A small castor wheel runs on the bent end of an 8 mm stainless rod. Something has to stop it from sliding toward the bend; that is this part.

- Datum: the wheel's middle plane, measured along the axle.
- The nylon hub's face is at 11 mm, flat out to 16 mm diameter. It needs 0.2 mm of play.
- The rod is straight up to 18 mm, where its bend begins.
- The stop is permanent and must not turn or shift.
- Side load from the wheel: up to 80 N.
- Water, grit and paint.
- 4,000 a year.

The stop is a plain ring of the rod's own steel, 304, so it can be welded on and won't rust beside it. It is drilled and parted off bar on a lathe in one set-up.

The bore is 8.1 mm, which slides over the drawn rod and stays close enough for a small weld. The ring is 5 mm long and sits from 11.2 to 16.2 mm, which leaves 1.8 mm of straight rod beside it for the weld.

At 12 mm outside diameter it stays within the hub's flat face. It bears on about 55 mm², so 80 N presses the nylon with 1.4 MPa.

Edges at one end are broken by 0.3 mm; that end faces the bend. The nylon rubs on the other end, which parting off leaves sharp. Its two edges are therefore broken as well, by 0.1 mm, in a tumbler before the ring is welded on.

The part in CadQuery (millimetres):

```python
"""Castor collar. z = 0 at its end toward the rod's bend, 16.2 mm from the wheel's middle plane; z runs toward the wheel."""

import cadquery as cq

COLLAR_D = 12
COLLAR_L = 5
COLLAR_BORE = 8.1

bore = COLLAR_BORE / 2

# The wheel's hub rubs on the end at COLLAR_L, so its edges are broken too
result = (
    cq.Workplane("XZ")
    .polyline([(bore + 0.3, 0), (COLLAR_D / 2 - 0.3, 0), (COLLAR_D / 2, 0.3), (COLLAR_D / 2, COLLAR_L - 0.1), (COLLAR_D / 2 - 0.1, COLLAR_L),
               (bore + 0.1, COLLAR_L), (bore, COLLAR_L - 0.1), (bore, 0.3)])
    .close()
    .revolve(360, (0, 0, 0), (0, 1, 0))
)
```
